Four lines run up each side of a demolition arm, and something has to hold them to it at three places a side: 900 pieces a year.

Across the arm, from the clamp's middle, the lines lie at -46 (26 mm thick), -26 (8 mm), 28 (18 mm) and 50 (18 mm). They rest on the flat steel side, which is 12 mm thick and has M8 threads at -11 and 7. Hydraulic hoses at up to 250 bar jerk as the valves open. Rubble strikes the arm, so nothing should catch it. A single hose must be replaceable on site with a hand tool.

One block holds all four lines, so two screws free any of them. It is 128 mm long, 24 mm wide and 31 mm high.

Each groove is as wide and as deep as its line. The block therefore sits on the steel and can't crush a hose when the screws are tightened. Over the thickest hose 5 mm of metal remain, and the thinnest wall between two grooves is 3 mm.

A hose that jerks would chafe on sharp edges at the grooves' ends. These edges are therefore rounded to 1 mm all round each groove's two mouths, which leaves 1 mm of flat on the thinnest wall.

Falling rubble rules out light plastic clips. Aluminium 6061-T6 is tough, and the straight grooves mill quickly from a sawn block, so 900 a year need no mould. It is painted afterwards.

The screw heads sink into 14 mm counterbores 9 mm deep, out of harm's way. The 22 mm left under the heads let M8 × 30 screws bite 8 mm into the arm.

CAD program (build123d, mm):

```python
"""Hose clamp. A block with a groove for each hose; z is out from the arm."""

from collections import namedtuple
from build123d import *

def grid(xs, ys):
    return [(x, y) for x in xs for y in ys]


CLEAR = {3: 3.4, 4: 4.5, 6: 6.6, 8: 9, 10: 11, 12: 13.5, 16: 17.5, 20: 22}
CLAMP_SIZE = (24, 128, 31)
CLAMP_SCREWS = grid([0], (-11, 7))
CLAMP_GRIP = 22
CLAMP_COUNTERBORE = 14
MOUTH_RADIUS = 1  # at the grooves' ends, where a sharp edge would chafe the hoses
Hose = namedtuple("Hose", "d across up")  # diameter and place across the clamp; "up" isn't used here
ARM_HOSES = TOOL_LINE, THIN_LINE, HOSE_3, HOSE_4 = Hose(26, -46, 38), Hose(8, -26, 98), Hose(18, 28, 130), Hose(18, 50, 168)
UP = (Align.CENTER, Align.CENTER, Align.MIN)

with BuildPart() as clamp:
    Box(*CLAMP_SIZE, align=UP)
    with BuildSketch(Plane.YZ):
        for hose in ARM_HOSES:
            with Locations((hose.across, 0)):
                SlotOverall(2 * hose.d, hose.d, rotation=90)
    extrude(amount=CLAMP_SIZE[0] / 2, both=True, mode=Mode.SUBTRACT)
    # The mouths are those edges of the two end faces that don't lie on the block's outline
    mouths = [edge for face in clamp.faces().filter_by(Axis.X) for edge in face.edges()
              if abs((edge @ 0.5).Y) < CLAMP_SIZE[1] / 2 - 0.1 and 0.1 < (edge @ 0.5).Z < CLAMP_SIZE[2] - 0.1]
    fillet(mouths, MOUTH_RADIUS)
    with Locations(*[(x, y, CLAMP_SIZE[2]) for x, y in CLAMP_SCREWS]):
        CounterBoreHole(CLEAR[8] / 2, CLAMP_COUNTERBORE / 2, CLAMP_SIZE[2] - CLAMP_GRIP)

result = clamp.part
```
